- Carries the four rollers of a wire saw on its column; wire spacing depends on their alignment.
- Datum: centre of the column's 540 x 440 mm head face; x across, y forward, z up.
- Roller axes: x ±360, z ±155. Bearing units of 130 mm diameter enter from both ends; their 170 mm flanges seat at y = 0 and 620.
- Rollers: 160 mm diameter, y = 240 to 490; their 148 mm cores reach y = 235 and 495. Wire loops round all four.
- Raised blocks reach z = -40, within x ±240, y 255 to 475.
- Wire pull: 44 x 40 N x √2 = 2.5 kN a roller, inward at 45° between x and z.
- Spray header: y = 195, z = -195. Two 30 mm guide bars: x ±390, z -295, from y = 150.
- Purge air, 3 bar, enters behind at z = 155 and feeds every bearing unit, at y = 175 or 555, and two hoses.
- A 2 mm splash wall seals against the rear face.
- Wet, abrasive; 40 a year.

The rollers pull toward each other, so one grey iron casting joins all eight bearing seats. The four pulls cancel inside it, and the column mainly carries weight. At 40 a year a sand mould pays, and only seats and holes are machined. The program draws no draft and no stock on the flat seats, and leaves the inner corners at pocket floors, ribs, bosses and beam ends sharp: before the pattern is made, add 1.5° of draft, 10 mm radii in those corners and 4 mm of stock on each flat seat.

- **Layout:** a rear box 195 mm deep, a beam through the wire loop, and a 40 mm front plate with 85 mm long bosses, arched over the work.
- **Beam:** hollow, 400 x 220 mm with 25 mm walls. Its underside, at z = -25, clears the raised blocks by 15 mm.
- **Bores:** 130 mm through both ends on each axis, finished in one set-up, so front and rear seats line up.
- **Air:** drillings in cast ribs link the inlet, the bores and two ports underneath. Loose pipes would lie in the sludge. The program leaves the drillings' edges sharp in the bores: they must be rounded, or they cut the bearing units' O-rings.
- **Seal:** a recess 8 mm wide and 2.8 mm deep round the rear face takes a sponge strip against the splash wall.
- **Lugs:** two, with M20 threads, hold the guide bars.

CAD program (build123d, mm):

```python
"""Roller frame. The origin lies on the floor, 1545 below the brief's datum, and the front is -y."""

import math
from build123d import *

LEAD_IN = 1
STOCK = 4
SIDES = (-1, 1)  # left, right
CAST_WALL = 25
COLUMN_SCREW_X = 245
ROLLER_X, ROLLER_Z, WORK_Y = 360, (1390, 1700), -365
ROLLER_AXES = [(s * ROLLER_X, z) for z in ROLLER_Z for s in SIDES]
HEAD_Z, ROLLER_RISE = sum(ROLLER_Z) / 2, ROLLER_Z[1] - ROLLER_Z[0]
BOSS_R, REAR_BOX, FRONT_PLATE, BEAM = 95, 195, (535, 620), (400, 220, 1630)  # beam: width, height, z
HEAD_SCREWS = [(s * COLUMN_SCREW_X, HEAD_Z + 130 * (i - 1.5)) for s in SIDES for i in range(4)]
HEAD_DOWELS = [(s * COLUMN_SCREW_X, HEAD_Z) for s in SIDES]
HEAD_SEAL_T = 2.8
HOUSING_D = 130
FLANGE_D = 170
FLANGE_PCD = 150
AIR_Z = 175
GALLERY_D = 10.5
GALLERY_Z = ROLLER_Z[1]
GALLERY_RIB, GALLERY_PLUG, WIPE_PORT_Z = 40, 12, ROLLER_Z[0] - BOSS_R + 2  # the iron round each drilling; DIN 906 M12 x 1.5; spot faces under the frame
GALLERY_Y = (-AIR_Z, 2 * WORK_Y + AIR_Z)
BAR_X = 390
BAR_Y = -150
BAR_Z = 1250
SPRAY_Z = 1350
HEADER_SCREWS = [(x, -21) for x in (-200, 0, 200)]
G14 = 13.16
G18 = 9.73
COARSE = {3: 0.5, 4: 0.7, 5: 0.8, 6: 1, 8: 1.25, 10: 1.5, 12: 1.75, 16: 2, 20: 2.5, 30: 3.5, G18: 0.907, G14: 1.337}
CUT = Mode.SUBTRACT
PLANES = {"x": Plane.YZ, "y": Plane.XZ, "z": Plane.XY}
WAYS = {"x": Vector(1, 0, 0), "y": Vector(0, 1, 0), "z": Vector(0, 0, 1)}


def circle_of(d, count, start=0):
    return [(d / 2 * math.cos(a), d / 2 * math.sin(a)) for a in (math.radians(start + 360 * i / count) for i in range(count))]


def about(centres, places):
    return [(a + u, b + v) for a, b in centres for u, v in places]


def both(places):
    return [(s * u, v) for s in SIDES for u, v in places]


def boss(d, start, end, at=((0, 0),), axis="z", mode=Mode.ADD):
    with Locations(*[Pos(WAYS[axis] * (start + end) / 2) * PLANES[axis].location * Pos(u, v) for u, v in at]):
        Cylinder(d / 2, abs(end - start), mode=mode)


def drill(d, start, end, at=((0, 0),), axis="z"):
    boss(d, start, end, at, axis, CUT)


def core_size(d, pitch=None):
    return round(d - (pitch or COARSE[d]), 1)


def tap(d, mouth, end, at=((0, 0),), axis="z"):
    """A blind thread, with its core hole three pitches deeper."""
    drill(core_size(d), mouth, end + math.copysign(3 * COARSE[d], end - mouth), at, axis)
    drill(d, mouth, end, at, axis)


def lead_in(d, mouth, inward, at=((0, 0),), axis="z", size=LEAD_IN):
    with Locations(*heads(at, mouth + inward * size / 2, axis, inward)):
        Cone(d / 2 + size, d / 2, size, mode=CUT)


def prism(sketch, start, end, axis="z", mode=Mode.ADD):
    extrude(Pos(WAYS[axis] * min(start, end)) * PLANES[axis].location * sketch, amount=abs(end - start), dir=WAYS[axis], mode=mode)


def oblong(w, h, radius=0, at=((0, 0),)):
    with BuildSketch() as sketch:
        with Locations(*at):
            RectangleRounded(w, h, radius) if radius else Rectangle(w, h)
    return sketch.sketch


def round_the_rollers(radius):
    return oblong(2 * (ROLLER_X + radius), ROLLER_RISE + 2 * radius, radius, [(0, HEAD_Z)])


def roller_frame_casting():
    near, far, beam = -FRONT_PLATE[0], -FRONT_PLATE[1], [(0, BEAM[2])]
    with BuildPart() as frame:
        prism(round_the_rollers(BOSS_R), near - GALLERY_RIB, near, "y")  # front plate, arched over the work
        prism(oblong(510, 400, 40, [(0, ROLLER_Z[0] - 110)]), far, near, "y", CUT)
        boss(2 * BOSS_R - 10, far, near, ROLLER_AXES, "y")
        prism(round_the_rollers(BOSS_R), -REAR_BOX, 0, "y")
        prism(oblong(*BEAM[:2], 40, beam), near, -REAR_BOX, "y")
        prism(oblong(60, 110, 25, both([(BAR_X, BAR_Z + 25)])), BAR_Y + 5, BAR_Y + 60, "y")  # lugs for the guide bars
        boss(46, BAR_Y, BAR_Y + 5, both([(BAR_X, BAR_Z)]), "y")
        prism(oblong(440, 450, 25, [(0, HEAD_Z)]) - oblong(40, 100, 0, [(0, GALLERY_Z + 25)]), CAST_WALL - REAR_BOX, 0, "y", CUT)  # with a rib for the air inlet
        prism(oblong(160, 125, 25, both([(ROLLER_X - 8, HEAD_Z)])), CAST_WALL - REAR_BOX, 0, "y", CUT)
        prism(oblong(BEAM[0] - 2 * CAST_WALL, BEAM[1] - 2 * CAST_WALL, 20, beam), near, 0, "y", CUT)
        prism(oblong(GALLERY_RIB, GALLERY_RIB, 0, [(0, GALLERY_Z)]), near, 0, "y")  # ribs that carry the air drillings
        prism(oblong(2 * ROLLER_X, GALLERY_RIB, 0, [(0, GALLERY_Z)]), -REAR_BOX, GALLERY_RIB - REAR_BOX, "y")
        prism(oblong(GALLERY_RIB, ROLLER_RISE, 0, both([(ROLLER_X, HEAD_Z)])), -REAR_BOX, GALLERY_RIB - REAR_BOX, "y")
        drill(HOUSING_D - 2 * STOCK, far, 0, ROLLER_AXES, "y")
    return frame.part


def gallery_mouths():
    """Where the air drillings are plugged: places, the level of the plugs' tops, axis and side."""
    sides = [([(y, GALLERY_Z) for y in GALLERY_Y], s * (ROLLER_X + BOSS_R - 1), "x", s) for s in SIDES]
    return sides + [(both([(ROLLER_X, y) for y in GALLERY_Y]), ROLLER_Z[1] + BOSS_R - 1, "z", 1)]


def wipe_ports():
    return both([(ROLLER_X, GALLERY_Y[0])])


def head_seal_band():
    return round_the_rollers(BOSS_R) - round_the_rollers(FLANGE_D / 2 + 2)


def seat(origin, x, z):
    return Plane(origin, x_dir=x, z_dir=z).location


def heads(places, level, axis="z", sign=1):
    """Places on the plane at this level of the axis, facing toward its sign."""
    return [seat(WAYS[axis] * level + PLANES[axis].from_local_coords((u, v, 0)), PLANES[axis].x_dir, WAYS[axis] * sign) for u, v in places]


far, top, inlet = -FRONT_PLATE[1], ROLLER_Z[1] + BOSS_R, [(0, GALLERY_Z)]
with BuildPart() as frame:
    add(roller_frame_casting())
    prism(head_seal_band(), -HEAD_SEAL_T, 0, "y", CUT)
    drill(HOUSING_D, far, 0, ROLLER_AXES, "y")
    for mouth, inward in ((0, -1), (far, 1)):
        lead_in(HOUSING_D, mouth, inward, ROLLER_AXES, "y", 2)
        tap(10, mouth, mouth + 25 * inward, about(ROLLER_AXES, circle_of(FLANGE_PCD, 4)), "y")
    tap(16, 0, -34, HEAD_SCREWS, "y")
    drill(12, -22, 0, HEAD_DOWELS, "y")
    tap(20, BAR_Y, BAR_Y + 34, both([(BAR_X, BAR_Z)]), "y")
    tap(6, -REAR_BOX, 13 - REAR_BOX, about([(0, SPRAY_Z)], HEADER_SCREWS), "y")
    tap(16, top, top - 30, both([(COLUMN_SCREW_X, -110)]) + [(0, GALLERY_Y[1])])  # for eye bolts
    # Purge air: along the beam's rib, across from both sides through the upper bores, down to the lower ones, and out to the two hoses.
    # Not drawn: where a drilling breaks into a bore its edge must be rounded, as the bearing units' O-rings pass over it.
    drill(core_size(G18), GALLERY_Y[1], 0, inlet, "y")
    tap(G18, 0, -8, inlet, "y")
    for (places, level, axis, s), end in zip(gallery_mouths(), (0, 0, ROLLER_Z[0])):
        drill(GALLERY_D, end, level, places, axis)
        drill(GALLERY_PLUG, level - 12 * s, level + s, places, axis)
    drill(22, ROLLER_Z[0] - BOSS_R, WIPE_PORT_Z, wipe_ports())
    drill(G18, WIPE_PORT_Z, WIPE_PORT_Z + 8, wipe_ports())
    drill(core_size(G18), WIPE_PORT_Z, ROLLER_Z[0], wipe_ports())

result = frame.part
```
